The left half of a drone's V-tail steers with a hinged flap that swings 20° each way. Taking the hinge line as datum and distances along the panel from the aircraft's centre, the space for the flap runs from 56 to 225 mm, its trailing edge continues 48 mm behind the hinge at the inner end and 63 mm at the outer, 3 mm hinge pins enter 15 mm deep at 75 and 205 mm, and a control horn at 97 mm has a flange 26 mm wide, from 7 to 35 mm behind the hinge, to be bonded 2 mm below the middle plane. Air presses on it with at most 1.3 N at 15 m/s, but a stalled servo pulls the horn with 36 N, 15 mm below the hinge line; 500 are needed a year, for dry weather.

A light flap needs less servo effort and less balance weight in the nose, and the air load is only 1.3 N. So it is solid moulded bead foam, shaped as the rear of the panel's own section.

It runs from 58 to 224 mm, which leaves 2 mm at the inner end and 1 mm at the outer. Its nose starts 0.8 mm behind the hinge line and is bevelled by 20° above and below, so the full swing does not touch the panel. The trailing edge is kept about 3.4 mm thick, because beads do not fill a thinner one.

The horn's load decides the underside. A drafted recess lets the flange lie 2 mm below the middle plane and bond over 26 x 28 mm. With 36 N at 13 mm from that face, the glue edge sees 6 × 470 / (26 × 28²), about 0.14 MPa, spread over the foam.

The two hinge holes are drilled in a jig, 3.1 mm wide and to 16 mm behind the hinge line, which leaves room for glue.

The model, in CadQuery:

```python
"""Port ruddervator."""

import math
import cadquery as cq

DRAFT = 1.5  # moulded faces
LEAN = math.tan(math.radians(DRAFT))
GLUE = 0.1  # bond line
SIDES = (1, -1)  # upper and lower face
TAIL_FOIL = [(0, 0), (0.0005, 0.3), (0.04, 0.72), (0.16, 1), (0.35, 1.03), (0.62, 0.78), (0.85, 0.42), (0.98, 0.24), (0.9998, 0.21), (1, 0)]
TAIL_EDGE = 1.7  # half of the least trailing edge that foam fills
TAIL_ROWS = [(55, 723, 926, 8.2), (105, 740, 930, 7.7), (153, 759, 934, 7.2), (211, 786, 940, 6.6), (264, 813, 945, 5.8), (300, 835, 948, 5.1), (327, 858, 947, 4.3), (344, 883, 941, 3.2), (351, 905, 928, 2)]  # x, nose, tail, half thickness
RUDDER_X, RUDDER_HINGE, RUDDER_HINGES, RUDDER_HORN = (58, 224), 878, (75, 205), 97
SWING, HINGE_GAP, HINGE_PIN = 20, 0.8, (3, 15)
HORN_FOOT = (26, 7, 35, -2, 1.7)  # the flange that is glued to the foam: width, from, to, top, thickness


def curve(poles):
    """A cubic spline drawn by its control polygon."""
    poles = [cq.Vector(*p) for p in poles]
    spans = len(poles) - 3
    knots = [0] * 3 + list(range(spans + 1)) + [spans] * 3
    points = []
    for t in range(spans + 1):
        first = min(t, spans - 1)
        d = poles[first:first + 4]
        for r in (1, 2, 3):
            for j in range(3, r - 1, -1):
                low, high = knots[first + j], knots[first + j + 4 - r]
                a = (t - low) / (high - low)
                d[j] = d[j - 1] * (1 - a) + d[j] * a
        points.append(d[3])
    tangents = [(poles[1] - poles[0]) * 3, (poles[-1] - poles[-2]) * 3]
    return cq.Edge.makeSpline(points, tangents=tangents, parameters=[float(t) for t in range(spans + 1)], scale=False)


def box_wire(u0, u1, v0, v1, z):
    """A rectangle at a height."""
    return cq.Wire.makePolygon([cq.Vector(u, v, z) for u, v in ((u0, v0), (u1, v0), (u1, v1), (u0, v1))], close=True)


def faired(rows, count):
    """Rows at even steps, on curves that pass through the given ones and never overshoot them."""
    steps = [math.hypot(b[0] - a[0], b[1] - a[1]) for a, b in zip(rows, rows[1:])]
    rates = [[(v - u) / h for u, v in zip(a, b)] for a, b, h in zip(rows, rows[1:], steps)]
    slopes = [rates[0], *([2 * p * q / (p + q) if p * q > 0 else 0 for p, q in zip(a, b)] for a, b in zip(rates, rates[1:])), rates[-1]]
    out = []
    for i in range(count):
        s, k = i * sum(steps) / (count - 1), 0
        while k < len(steps) - 1 and s > steps[k]:
            s, k = s - steps[k], k + 1
        t, h = s / steps[k], steps[k]
        out.append([(1 + 2 * t) * (1 - t) ** 2 * a + t * (1 - t) ** 2 * h * p + t * t * (3 - 2 * t) * b + t * t * (t - 1) * h * q for a, b, p, q in zip(rows[k], rows[k + 1], slopes[k], slopes[k + 1])])
    return out


def tail_section(x, nose, tail, half):
    return cq.Wire.assembleEdges([curve([(x, nose + u * (tail - nose), side * max(v * half, TAIL_EDGE * (u > 0.5)) * (v > 0)) for u, v in TAIL_FOIL]) for side in SIDES])


def flap_room(span):
    """What a control surface keeps of the skin, about its hinge line: the nose is bevelled for its swing."""
    bevel = math.tan(math.radians(SWING))
    plans = [box_wire(span[0] + abs(z) * LEAN, span[1] - abs(z) * LEAN, HINGE_GAP + abs(z) * bevel, 90, z) for z in (-20, 0, 20)]
    return cq.Workplane(obj=cq.Solid.makeLoft(plans, True))


def horn_recess(x):
    """For the horn's flange: a drafted room that is open below."""
    wide, front, back, top, _ = HORN_FOOT
    foot = -12
    plans = [box_wire(x - wide / 2 - play, x + wide / 2 + play, front - play, back + play, z) for z, play in ((top, GLUE), (foot, GLUE + (top - foot) * LEAN))]
    return cq.Workplane(obj=cq.Solid.makeLoft(plans, True))


def hinge_holes(stations):
    return (
        cq.Workplane("XZ", origin=(0, -2, 0))
        .pushPoints([(x, 0) for x in stations])
        .circle((HINGE_PIN[0] + GLUE) / 2)
        .extrude(-(HINGE_PIN[1] + 3))
    )


def tail_loft():
    return cq.Workplane(obj=cq.Solid.makeLoft([tail_section(*row) for row in faired(TAIL_ROWS, 24)]))


def ruddervator_skin():
    return tail_loft().translate((0, -RUDDER_HINGE, 0)).intersect(flap_room(RUDDER_X))


def make_port_ruddervator():
    return ruddervator_skin().cut(horn_recess(RUDDER_HORN)).cut(hinge_holes(RUDDER_HINGES))


result = make_port_ruddervator()
```
